At the top of each mast a chain sprocket turns on a fixed axle, which is your part. Two cheeks hold it, each 15 mm thick and bored to 50 mm, with 110 mm between them. Measured from the middle between the cheeks, the sprocket's two ball bearings sit at 30 mm to each side. They have a 50 mm bore.

Two chain strands pull down with up to 50 kN together, while the sprocket stands still. In normal lifting it is 27 kN.

The axle must go in from one side with the sprocket already in place, and must not wander out. For the far end we stock a retaining disc, 62 mm across and 8 mm thick, with an M12 × 30 screw. We build 12 cranes a year with two axles each.

Each bearing passes 25 kN to a cheek whose middle is 32.5 mm further out. That bends the axle with 0.81 kN m, and a 50 mm bar takes it at 66 MPa. Tempered 42CrMo4 leaves a wide margin.

The axle is turned from bar. The shank is 49.98 mm, a sliding fit in cheeks and bearings, so it can be pushed through by hand at height. The inner rings stand still under a load of fixed direction, so they need no press fit.

A head 62 mm across and 10 mm thick stops against the first cheek. The shank is 140 mm long and ends flush with the second cheek's outer face. There the disc covers both axle and cheek. The M12 hole is 28 mm deep for the 22 mm of screw that passes the disc. A 1 mm chamfer on the leading end helps it into the bores.

The model, in FreeCAD:

```python
"""Head axle."""

import FreeCAD as App
import Part
from FreeCAD import Vector

X, Y, Z = Vector(1, 0, 0), Vector(0, 1, 0), Vector(0, 0, 1)
HEAD_CHEEK_T = 15
HEAD_GAP = 110
HEAD_BEARING = (50, 90, 20)


def half_section(profile):
    """Points (radius, z) as the face that is revolved about z."""
    points = [Vector(radius, 0, z) for radius, z in profile]
    return Part.Face(Part.makePolygon(points + points[:1]))


AXLE_THREAD = 28
HEAD_OUT = HEAD_GAP / 2 + HEAD_CHEEK_T

r, end = HEAD_BEARING[0] / 2 - 0.01, HEAD_OUT
axle = half_section([(0, -HEAD_OUT - 10), (30, -HEAD_OUT - 10), (31, -HEAD_OUT - 9), (31, -HEAD_OUT), (r, -HEAD_OUT), (r, end - 1), (r - 1, end), (0, end)]).revolve(Vector(0, 0, 0), Z, 360)
axle = axle.cut(Part.makeCylinder(12 / 2, AXLE_THREAD, Vector(0, 0, end), -Z))

result = axle
Part.show(result)
```
